Body of a 230 V fan heater for a cabinet rail; 20,000 a year. Origin: middle of the underside, x forward, z up, in mm.

- Holds an upward-blowing fan, 60 × 60 × 25, holes 4.3 on a 50 square, on four sponge pads squeezed to 2. A duct stands on the fan, its foot 61.9 square.
- The outlet grille rests at z 82.7. Its four barbs, 5 wide at x ±17 in both sides, reach 0.5 past the inner face, from z 75.4 to 78.6.
- Front, plane x 41.5: terminal block with 3.2 holes at y ±5, z 40.7; ST2.9 hood screws at y ±10, z 61.5.
- Rear, plane x −40.2: rail clip; ST2.9 screws at z 22.5 and 66.5 reach 7.2 deep, 100 N pull. A catch there rests on a spring 5 across, 25 long, foot at z 26.5.
- Leads leave forward above z 30.
- Second insulation; no 12.5 ball enters.

So many mountings on one insulating body call for a moulding, and 20,000 a year pays for its four slides. PA6-GF30 V0 gives stiffness and flame resistance. The core has 0.5° of draft, so the wall is 1.9 mm at the rim and thicker below.

The floor is the inlet guard: a hub, three rings and four spokes, with gaps of 4.1 mm at most at the inner face. Pointed 4.1 mm pegs find the fan's holes.

At the rear, two ribs 6.7 mm high carry the clip, and a 5.6 mm channel holds the spring. The clip's pilot holes are 7.7 mm deep and end blind, with at least 1 mm of wall left, so no screw reaches the live side.

At the front, a ribbed deck 8 mm high carries the terminal block on two pegs. The lead slots are open at the top, so leads are laid in, not threaded. The windows' upper edges slope by 15°, so a pull on the grille draws its barbs further in.

The part in CadQuery (millimetres):

```python
"""Housing."""

import math
import cadquery as cq

SIDE, HEIGHT, RIM = 67, 88.2, 82.7
CORNER_R, EDGE_R = 3, 1.5
WALL, FLOOR, ROOT_R = 1.9, 2.5, 0.6  # the wall is measured at the rim
DRAFT, CORE_DRAFT = 1, 0.5
FLUTE_PITCH, FLUTE_W, FLUTE_FLAT, FLUTE_DEPTH = 6.6, 3.2, 2.2, 0.4
WINDOW_X, WINDOW_W, WINDOW_H, WINDOW_TOP = 17, 9, 4.2, 79.2
MOUTH_R, THROAT_R = 31.5, 30
HUB_R, RING_RADII, RING_W, SPOKE_W = 9.5, (13.3, 19.4, 25.5), 2, 2.8
DIMPLE_D, DIMPLE_DEPTH, SPRUE_D = 9, 0.5, 4
RIB_Y, RIB_T, RIB_H, RIB_FOOT = 8.6, 1.6, 6.7, 30  # stand-offs for the clip
LEAD_NOTCH_W, LEAD_NOTCH_Z, FAN_SLOT_W, FAN_SLOT_Z = 16, 73, 4.4, 30  # the leads are laid in from above
TIE_Y, TIE_POST = -5, (6, 3, 1.6)  # the heater's leads are tied to this post
PEG_D, PEG_H, PEG_TIP = 4.1, 3, 1.3  # pointed pegs in the fan's holes
SCREW_L = 8
PILOT_D = 2.5
CLEAR_D = 3.2
BOSS_D = 6.2
TIP_ROOM = 0.5
PLAY = 0.2
SNAP_RAKE = 15
RAKE = math.tan(math.radians(SNAP_RAKE))
HOOD_W = 35
HOOD_Z = 24.7
HOOD_T = 2
DECK_H = 8
DECK_RIB, DECK_PEG_H, DECK_TOP = 1.6, 5.5, 50  # the deck is part of the housing, ribbed under the block
HOOD_SCREW_Y = 10
HOOD_SCREW_Z = 61.5
SEAT_T = 1.7
POLE_PITCH = 10
BLOCK_Z = 40.7
BLOCK_LOW = -11.4
RAIL_Z = 44.5
CLIP_T = 0.8
CLIP_SCREW_Z = 22  # clear of the rail
CATCH_T = 1.2
CHANNEL_W = 5.6
CHANNEL_RIB = 1.2
SPRING_Z = -18
WALL_X = CLIP_T + RIB_H
CATCH_X = CLIP_T + (PLAY + CATCH_T) / 2
FAN_P = 50
PAD_T = 3


def flutes():
    """Each flute of the four walls: its section, and the height at which it ends."""
    for wall in (0, 90, 180, 270):
        for i in range(-4, 5):
            if wall == 180 and abs(i) < 2:
                continue  # flat behind the clip
            top = HEIGHT
            if wall == 0 and abs(i) < 3:
                top = HOOD_Z - FLUTE_DEPTH
            if wall in (90, 270) and abs(i) in (2, 3):
                top = WINDOW_TOP
            x, y = SIDE / 2, i * FLUTE_PITCH
            a, b = FLUTE_FLAT / 2, FLUTE_W - FLUTE_FLAT / 2
            section = (
                cq.Workplane("XY")
                .transformed(rotate=(0, 0, wall))
                .polyline([
                    (x - FLUTE_DEPTH, y - a),
                    (x + FLUTE_DEPTH, y - b),
                    (x + FLUTE_DEPTH, y + b),
                    (x - FLUTE_DEPTH, y + a),
                ])
                .close()
            )
            yield section, top


def housing_room():
    width = SIDE - 2 * WALL
    return (
        cq.Workplane("YX", origin=(0, 0, RIM))
        .placeSketch(cq.Sketch().rect(width, width).vertices().fillet(CORNER_R / 2))
        .extrude(RIM - FLOOR, taper=CORE_DRAFT)
        .faces("<Z").edges().fillet(ROOT_R)
    )


def peg(length):
    """A pointed peg for a hole of the fan."""
    return (
        cq.Workplane("XZ")
        .polyline([
            (0, 0),
            (PEG_D / 2, 0),
            (PEG_D / 2 - 0.05, length - PEG_TIP),
            (PEG_D / 2 - PEG_TIP, length),
            (0, length),
        ])
        .close()
        .revolve(360, (0, 0), (0, 1))
    )


def pocket(plane, x, y, width, height, depth, draft):
    """A rectangular pocket that widens from the plane to its mouth."""
    grow = 2 * depth * math.tan(math.radians(draft))
    return (
        cq.Workplane(plane)
        .moveTo(x, y).rect(width, height)
        .workplane(offset=depth)
        .moveTo(x, y).rect(width + grow, height + grow)
        .loft(ruled=True)
    )


# Both planes face outward, with their y axis up
front = cq.Plane(origin=(SIDE / 2, 0, 0), xDir=(0, 1, 0), normal=(1, 0, 0))
rear = cq.Plane(origin=(-SIDE / 2, 0, 0), xDir=(0, -1, 0), normal=(-1, 0, 0))
clip_screws = [(0, RAIL_Z + s * CLIP_SCREW_Z) for s in (1, -1)]
hood_screws = [(s * HOOD_SCREW_Y, HOOD_SCREW_Z) for s in (1, -1)]
deck_w, deck_z, pocket_z = HOOD_W - 2 * (HOOD_T + PLAY), HOOD_Z + HOOD_T + PLAY, BLOCK_Z + BLOCK_LOW

guard = cq.Workplane("XZ").polyline([(0, 0), (HUB_R - 0.1, 0), (HUB_R, FLOOR), (0, FLOOR)]).close()
for r in RING_RADII:
    guard = guard.polyline([
        (r + 0.1 - RING_W / 2, 0),
        (r + RING_W / 2 - 0.1, 0),
        (r + RING_W / 2, FLOOR),
        (r - RING_W / 2, FLOOR),
    ]).close()
guard = guard.revolve(360, (0, 0), (0, 1)).faces("<Z").edges("%CIRCLE").fillet(0.5)
spoke = cq.Workplane("YX", origin=(0, 0, FLOOR)).rect(SIDE + 2, SPOKE_W).extrude(FLOOR, taper=2 * DRAFT)
for turn in (45, -45):
    guard = guard.union(spoke.rotate((0, 0, 0), (0, 0, 1), turn))
guard = guard.cut(cq.Workplane("XY").circle(DIMPLE_D / 2).circle(SPRUE_D / 2).extrude(DIMPLE_DEPTH))

housing = (
    cq.Workplane("XY")
    .rect(SIDE, SIDE)
    .extrude(RIM)
    .edges("|Z").fillet(CORNER_R)
    .faces("<Z").edges().fillet(EDGE_R)
)
for section, top in flutes():
    housing = housing.cut(section.extrude(top))

# Stand-off ribs and blind bosses for the rail clip
ribs = (
    cq.Workplane(rear)
    .pushPoints([(s * RIB_Y, (RIB_FOOT + HEIGHT) / 2) for s in (-1, 1)])
    .rect(RIB_T, HEIGHT - RIB_FOOT)
    .extrude(RIB_H, taper=DRAFT)
    .cut(cq.Workplane("XY", origin=(0, 0, RIM)).rect(2 * SIDE, 2 * SIDE).extrude(HEIGHT))
)
housing = housing.union(ribs)
housing = housing.union(
    cq.Workplane(rear).pushPoints(clip_screws).circle(BOSS_D / 2).extrude(RIB_H, taper=DRAFT)
)

# The channel of the catch spring; the catch slides on its walls
channel_h = WALL_X - CATCH_X - CATCH_T / 2 - PLAY
channel = (
    cq.Workplane(rear)
    .moveTo(0, RAIL_Z)
    .rect(CHANNEL_W + 2 * CHANNEL_RIB, 2 * CLIP_SCREW_Z)
    .extrude(channel_h, taper=CORE_DRAFT)
    .cut(pocket(rear, 0, RAIL_Z, CHANNEL_W, -2 * SPRING_Z, channel_h, CORE_DRAFT))
)
housing = housing.union(channel)
housing = housing.cut(
    cq.Workplane(rear)
    .workplane(offset=RIB_H)
    .pushPoints(clip_screws)
    .circle(PILOT_D / 2)
    .extrude(-(SCREW_L - CLIP_T + TIP_ROOM))
)

# The deck of the terminal block, with two pegs; the fan's leads run up between its middle ribs
deck = (
    cq.Workplane(front)
    .moveTo(0, (deck_z + DECK_TOP) / 2)
    .rect(deck_w, DECK_TOP - deck_z)
    .extrude(DECK_H, taper=DRAFT)
    .cut(pocket(front, 0, pocket_z + DECK_TOP / 2, POLE_PITCH - DECK_RIB, DECK_TOP, DECK_H, DRAFT))
)
pocket_w, pocket_h = (deck_w - POLE_PITCH - 3 * DECK_RIB) / 2, DECK_TOP - DECK_RIB - pocket_z
for s in (-1, 1):
    y = s * (deck_w + POLE_PITCH - DECK_RIB) / 4
    deck = deck.cut(pocket(front, y, pocket_z + pocket_h / 2, pocket_w, pocket_h, DECK_H, DRAFT))
housing = housing.union(deck)
housing = housing.union(
    cq.Workplane(front)
    .pushPoints([(-POLE_PITCH / 2, BLOCK_Z), (POLE_PITCH / 2, BLOCK_Z)])
    .circle(CLEAR_D / 2)
    .extrude(DECK_H + DECK_PEG_H, taper=CORE_DRAFT)
)

# Blind bosses for the hood's screws, and the post for the cable tie
housing = housing.union(
    cq.Workplane(front).pushPoints(hood_screws).circle(BOSS_D / 2).extrude(DECK_H, taper=DRAFT)
)
housing = housing.cut(
    cq.Workplane(front)
    .workplane(offset=DECK_H)
    .pushPoints(hood_screws)
    .circle(PILOT_D / 2)
    .extrude(-(SCREW_L - SEAT_T + 2 * TIP_ROOM))
)
housing = housing.union(
    cq.Workplane(front)
    .moveTo(TIE_Y, LEAD_NOTCH_Z - PLAY - TIE_POST[2] / 2)
    .rect(TIE_POST[1], TIE_POST[2])
    .extrude(TIE_POST[0], taper=DRAFT)
)
housing = housing.cut(housing_room())

# Inlet guard and the pegs of the fan
housing = housing.cut(cq.Workplane(obj=cq.Solid.makeCone(MOUTH_R, THROAT_R, FLOOR)))
housing = housing.union(guard)
for x in (-FAN_P / 2, FAN_P / 2):
    for y in (-FAN_P / 2, FAN_P / 2):
        housing = housing.union(peg(PAD_T + PEG_H).translate((x, y, FLOOR)))

# Snap windows in the sides
for x in (WINDOW_X, -WINDOW_X):
    window = (
        cq.Workplane("YZ", origin=(x, 0, 0))
        .polyline([
            (SIDE / 2, WINDOW_TOP),
            (SIDE / 2 - 2 * WALL, WINDOW_TOP - 2 * WALL * RAKE),
            (SIDE / 2 - 2 * WALL, WINDOW_TOP - WINDOW_H),
            (SIDE / 2, WINDOW_TOP - WINDOW_H),
        ])
        .close()
        .extrude(WINDOW_W / 2, both=True)
    )
    housing = housing.cut(window).cut(window.rotate((0, 0, 0), (0, 0, 1), 180))

# Under the hood: the ways of the leads
for width, z in ((LEAD_NOTCH_W, LEAD_NOTCH_Z), (FAN_SLOT_W, FAN_SLOT_Z)):
    housing = housing.cut(
        cq.Workplane(front)
        .moveTo(0, (z + HEIGHT) / 2)
        .rect(width, HEIGHT - z)
        .extrude(-2 * WALL)
        .edges("|X").fillet(1.5)
    )

result = housing
```
